A small servo is closed from below by this cover, which also holds its lead. Sizes in mm from the centre of the cover's underside, y toward the output end.
- Middle case above: outline 11.5 x 23.6 at z 5.0, walls 0.8 thick, with a rebate inside that leaves only the outer 0.34 of them up to z 5.6.
- Control board: underside at z 6.4, held from above by ribs at x ±4.7, y 2.4 and 6.6. Back it there, since a sensor stands on it.
- Motor: rear boss, 4 across, ends at z 0.9, y -4.95.
- Lead: three 1.0 wires side by side, leaving at the +y end. A tongue on the middle case, 3.2 wide at its tip and widening upward by 3° a side, comes down on them to z 1.8. They must not pull out.
- Four screws from below at (±4.2, ±10.25): 1.2 shank, head 1.8 x 0.6, seat at z 0.8. Heads may not stand proud.
- Must pass a 24 x 12 cut-out. Dust, vibration. 100,000 a year.

Everything here can be drawn straight out of a two-part mould, so the cover is one PBT-GF30 moulding with 0.5° of draft.

The floor is 0.8 mm thick and ends 0.1 mm under the motor's boss, so it backs the motor if its fixing lets go. Four posts stop 0.1 mm under the board, opposite the ribs above, so if the sensor is pushed down, the board lands on them. Each post stands on a rib of the wall up to z 5.6 and is only 0.75 mm thick above that.

The lead lies in a notch that is open at the top, so it is laid in, not threaded. A bead across the notch rises 0.25 mm and leaves 0.75 mm under the tongue for a 1.0 mm wire. The screw heads sit in 2.05 mm sinks, 0.2 mm below the surface. A lip with small crush ribs centres the cover and keeps out dust.

CAD program (build123d, mm):

```python
"""Bottom cover."""

import math
from build123d import *

LENGTH = 23.6
WIDTH = 11.5
CORNER_R = 1.0
FOOT_R = 0.7
WALL, INSIDE_R = 0.8, 0.25
DRAFT = 0.5
LOW_SEAM = 5.0
SEAM_GAP = 0.05
LIP_W, LIP_H, LIP_PLAY = 0.34, 0.6, 0.06    # stepped dust lips
CRUSH, CRUSH_R = 0.03, 0.2                  # crush ribs centre the lip
CRUSH_X, CRUSH_Y = 2.4, 7.0
RIB_T = 0.9
RIB_L = 1.2
POT_RIBS_Y = (2.4, 6.6)
BREAK = 0.1
SCREW_X, SCREW_Y, SCREW_SEAT = 4.2, 10.25, 0.8
SCREW_CLEAR = 1.4
SCREW_SINK = 2.05
POST_R = 1.45
SCREWS = [(sx * SCREW_X, sy * SCREW_Y) for sy in (1, -1) for sx in (1, -1)]
BOARD_Z = 6.4
BOARD_POST_X, BOARD_POST_D = 4.5, 0.75
NOTCH_W = 3.3
NOTCH_DRAFT = 3
LEAD_SQUEEZE = 0.25
BASE = (Align.CENTER, Align.CENTER, Align.MIN)


def lean(z):
    """How far the draft has drawn the case's sides in at height z; they are widest at the low seam."""
    return abs(z - LOW_SEAM) * math.tan(math.radians(DRAFT))


def case_outline(z, inset=0.0):
    """The case's section at height z, or a line that far inside it."""
    step = lean(z) + inset
    with BuildSketch(Plane.XY.offset(z), mode=Mode.PRIVATE) as outline:
        RectangleRounded(WIDTH - 2 * step, LENGTH - 2 * step, CORNER_R - step)
    return outline.sketch


def room(mouth, floor, post_r):
    """The drafted room inside the walls and between the four screw posts, from height mouth to height floor."""
    step = lean(mouth) + WALL
    with BuildPart(mode=Mode.PRIVATE) as hollow:
        with BuildSketch(Plane.XY.offset(mouth)):
            Rectangle(WIDTH - 2 * step, LENGTH - 2 * step)
        extrude(amount=floor - mouth, taper=DRAFT)
        with BuildSketch(Plane.XY.offset(floor)):
            with Locations(*SCREWS):
                Circle(post_r)
        extrude(amount=mouth - floor, taper=DRAFT, mode=Mode.SUBTRACT)
        fillet(hollow.edges() - edges_at(hollow, mouth), INSIDE_R)
    return hollow.part


def edges_at(part, z):
    return part.edges().filter_by(lambda e: abs(e.bounding_box().min.Z - z) < 1e-3 and e.bounding_box().size.Z < 1e-3)


def crush_rib(length):
    """A round rib that stands on z = 0 and runs out in a lead-in."""
    with BuildPart(mode=Mode.PRIVATE) as rib:
        Cylinder(CRUSH_R, length, align=BASE)
        chamfer(edges_at(rib, length), 2 * BREAK, BREAK, reference=rib.faces().filter_by(GeomType.CYLINDER)[0])
    return rib.part


def lip_ribs(seam):
    """The places of the crush ribs on the lip at that seam."""
    inset = lean(seam) + LIP_W - CRUSH + CRUSH_R
    return [(sx * x, sy * y, seam - SEAM_GAP) for x, y in ((WIDTH / 2 - inset, CRUSH_Y), (CRUSH_X, LENGTH / 2 - inset)) for sx in (-1, 1) for sy in (-1, 1)]


def notch_section(bottom, top, play=0.0):
    """The lead's notch between two heights, as seen from the output end."""
    low, high = (NOTCH_W / 2 - play + (z - WALL) * math.tan(math.radians(NOTCH_DRAFT)) for z in (bottom, top))
    with BuildSketch(Plane.XZ.offset(-LENGTH / 2), mode=Mode.PRIVATE) as section:
        Polygon((-low, bottom), (low, bottom), (high, top), (-high, top), align=None)
    return section.sketch


rim, lip_top = LOW_SEAM - SEAM_GAP, LOW_SEAM + LIP_H
with BuildPart() as cover:
    extrude(case_outline(rim), -rim, taper=DRAFT)
    fillet(edges_at(cover, 0), FOOT_R)
    # Lip and room
    extrude(case_outline(rim, LIP_W + LIP_PLAY), lip_top - rim, taper=DRAFT)
    chamfer(edges_at(cover, lip_top), BREAK)
    with Locations(*lip_ribs(LOW_SEAM)):
        add(crush_rib(LIP_H))
    add(room(lip_top, WALL, POST_R), mode=Mode.SUBTRACT)
    # Notch for the lead, with a bead that bites into its insulation
    extrude(notch_section(WALL, lip_top), 1.5 * WALL, both=True, mode=Mode.SUBTRACT)
    with Locations((0, (LENGTH - WALL) / 2, WALL)):
        Cylinder(LEAD_SQUEEZE, NOTCH_W + 2 * BREAK, rotation=(0, 90, 0))
    # Posts that back the board and the sensor on it, each on a rib of the wall
    posts = [(side * BOARD_POST_X, y) for side in (-1, 1) for y in POT_RIBS_Y]
    with BuildSketch(Plane.XY.offset(WALL)):
        with Locations(*posts):
            Rectangle(RIB_L, RIB_T)
    extrude(amount=lip_top - WALL, taper=DRAFT)
    with BuildSketch(Plane.XY.offset(lip_top)):
        with Locations(*posts):
            Circle(BOARD_POST_D / 2)
    extrude(amount=BOARD_Z - BREAK - lip_top, taper=DRAFT)
    # Screw holes with sunk heads
    with Locations(*SCREWS):
        Cylinder(SCREW_SINK / 2, SCREW_SEAT, align=BASE, mode=Mode.SUBTRACT)
        Cone(SCREW_CLEAR / 2 - 0.06, SCREW_CLEAR / 2 + 0.04, lip_top, align=BASE, mode=Mode.SUBTRACT)

result = cover.part
```
